Four of these clamps hold each 610 x 610 x 120 mm H14 filter of a cleanroom air shower against its seat wall, with the filter's 6 mm gasket squeezed to 4 mm. Measured from the seat wall, the filter's front face then lies at 124 mm and has a rim 20 mm wide; each clamp has an M8 stud, 15 to 20 mm outside the filter's edge (filters are made up to 3 mm under their size), which ends at 146 mm, and the foot of a frame covers the wall up to 10 mm beyond the stud. Air at 500 Pa pushes the filter off its seat with 186 N and the gasket adds about 380 N, so each clamp takes 141 N; it stands in filtered air at 15 to 35 °C, must shed nothing, and 960 are needed a year.

The clamp has to press on a rim 124 mm above the wall while its stud stands beside the filter, so it needs a second leg to push against. I fold an L from 5 mm stainless 304, laser cut, tumbled to take off the burrs and passivated. It needs no paint that could flake into the filtered air.

The toe reaches 30 mm from the stud and so laps the rim by 10 to 15 mm. The heel stands 30 mm out on the other side, 20 mm clear of the frame's foot. Its leg is 124 mm long, so the arm lies level when the gasket is down to 4 mm, and the fitter can see that.

The arm is weakest at its 9 mm stud hole. With the load at the toe's tip, 141 N x 30 mm / (21 x 5²/6 mm³) = 48 MPa, far below the yield of 304. The clamp is 30 mm wide, and the bend has an inside radius of 6 mm.

The part in build123d (millimetres):

```python
"""Filter clamp. Its toe presses the filter's rim, its heel stands on the seat wall.

The stud is on the z axis; z = 0 is the arm's underside, 124 above the seat wall.
"""

from build123d import *

CLEAR = {3: 3.4, 4: 4.5, 5: 5.5, 6: 6.6, 8: 9}
HEPA_T = 120
HEPA_GASKET = 4
CLAMP_T, CLAMP_W, CLAMP_TOE, CLAMP_HEEL, CLAMP_R = 5, 30, 30, 30, 6


def drill(places, diameter, on=Location(), depth=None):
    """Holes at places on a plane of the piece in work: right through, or so deep to each side of the plane."""
    with Locations(*[on * Pos(*place) for place in places]):
        Hole(diameter / 2, depth)


def outline(corners):
    """A sketch through corners (x, y) or (x, y, radius), listed anticlockwise."""
    with BuildSketch(mode=Mode.PRIVATE) as shape:
        Polygon(*[corner[:2] for corner in corners], align=None)
        for x, y, radius in [corner for corner in corners if len(corner) == 3]:
            fillet(shape.vertices().sort_by_distance((x, y, 0))[0], radius)
    return shape.sketch


def folded(points, gauge, radii=None):
    """Section of folded sheet. The points run along one face, the metal lies to their left; inside radii of one gauge, unless radii are given."""
    points = [Vector(*point) for point in points]
    normals = [(b - a).normalized().rotate(Axis.Z, 90) for a, b in zip(points, points[1:])]
    near, far = [], []
    for k, point in enumerate(points):
        before, after = normals[max(k - 1, 0)], normals[min(k, len(normals) - 1)]
        other = point + (before + after) * (gauge / (1 + before.dot(after)))
        near.append((point.X, point.Y))
        far.append((other.X, other.Y))
        if 0 < k < len(points) - 1:
            radius, left = radii[k - 1] if radii else gauge, before.cross(after).Z > 0
            near[-1] += (radius + gauge * left,)
            far[-1] += (radius + gauge * (not left),)
    return outline(near + far[::-1])


with BuildPart() as clamp:
    extrude(Plane.YZ * folded([(-CLAMP_TOE, 0), (CLAMP_HEEL, 0), (CLAMP_HEEL, -HEPA_T - HEPA_GASKET)], CLAMP_T, [CLAMP_R]), CLAMP_W / 2, both=True)
    drill([(0, 0)], CLEAR[8])

result = clamp.part
```
